Mains wiring lies open in the back of a vanity desk's mirror box, and this part keeps fingers out of it. A fitter must be able to take it off with a screwdriver while the mirror's supports and the mains cord stay in place. x is from the centreline, to the right as seen from the front, h from the plinth's top.

- The box, with its edge mirrors, is 1,036 wide and 765 high.
- Frame pilots for 4 mm screws: x = ±140 and ±430 at h = 9 and 752.5; x = ±505.5 at h = 241 and 521.
- Two blocks, 40 wide, stick out at x = ±300 from h = 18 to 298. Steel supports of the same width run down behind them.
- An 8.4 mm cord comes out at x = 356, h = 30.
- A ledge 3.5 mm high lies on the plinth just behind the cover.
- The frame's bottom rail, from h = 0 to 18, lies against the cover's inner face.
- It carries no load. It is seen only from behind. 600 a year.

Closed holes round the blocks and cord would trap the cover, so its three openings are slots that run out through the lower edge. The fitter takes out twelve screws, lifts the cover over the ledge and draws it back past the supports.

The block slots are 42 wide, 1 mm clear each side. They end at h = 302, so the 4 mm corner radii that the router leaves lie above the blocks' square corners. The cord slot is 10 wide and 40 high, 0.8 mm clear each side of an 8.4 mm cord. It stays open 5.8 mm above the cord and 7.8 mm below it, down to the bottom rail, which closes all three slots up to h = 18. Above the rail no gap is more than 10 mm wide, too narrow for a 12 mm test finger.

With no load to carry, 4 mm MDF is enough, faced with melamine behind so that it needs no paint. At 1,036 x 765 mm it also covers the rear edges of the box's mirror strips. The screw holes are 4.5 mm for 4 mm screws. Sheet and slots are cut from one face.

The part in CadQuery (millimetres):

```python
"""Back cover. y is h. The face at z = 0 lies on the frame; the melamine is on the other face."""

import cadquery as cq

BOARD = 18
SHEET = 4
CLAD_GLASS = 3
ROOM = 2
BED = 0.5
CLAD = CLAD_GLASS + BED
CORNER = 4
CLEAR = 4.5
MIRROR_W = 1036
MIRROR_H = 765
FRAME_W = MIRROR_W - 2 * CLAD
FRAME_H = MIRROR_H - CLAD
RAIL_SCREWS, STILE_SCREWS = (-430, -140, 140, 430), (-140, 140)  # x along the rails; height from mid-frame on the stiles
COVER_SCREWS = [(x, h) for x in RAIL_SCREWS for h in (BOARD / 2, FRAME_H - BOARD / 2)]
COVER_SCREWS += [(s * (FRAME_W - BOARD) / 2, FRAME_H / 2 + h) for s in (-1, 1) for h in STILE_SCREWS]
SUPPORT_X = 300
SUPPORT_W = 40
BLOCK_L = 280
JUNCTION = (378, 165)
STRIP_X = 22
CORD_X = JUNCTION[0] - STRIP_X
CORD_H = 30
COVER_SLOTS = [(s * SUPPORT_X, SUPPORT_W + ROOM, BOARD + BLOCK_L + CORNER) for s in (-1, 1)] + [(CORD_X, 10, CORD_H + 10)]

cover = cq.Workplane("XY").moveTo(0, MIRROR_H / 2).rect(MIRROR_W, MIRROR_H).extrude(-SHEET)
for x, width, height in COVER_SLOTS:
    slot = cq.Workplane("XY").moveTo(x, 0).rect(width, 2 * height).extrude(-SHEET).edges("|Z").fillet(CORNER)
    cover = cover.cut(slot)
cover = cover.pushPoints(COVER_SCREWS).hole(CLEAR)

result = cover
```
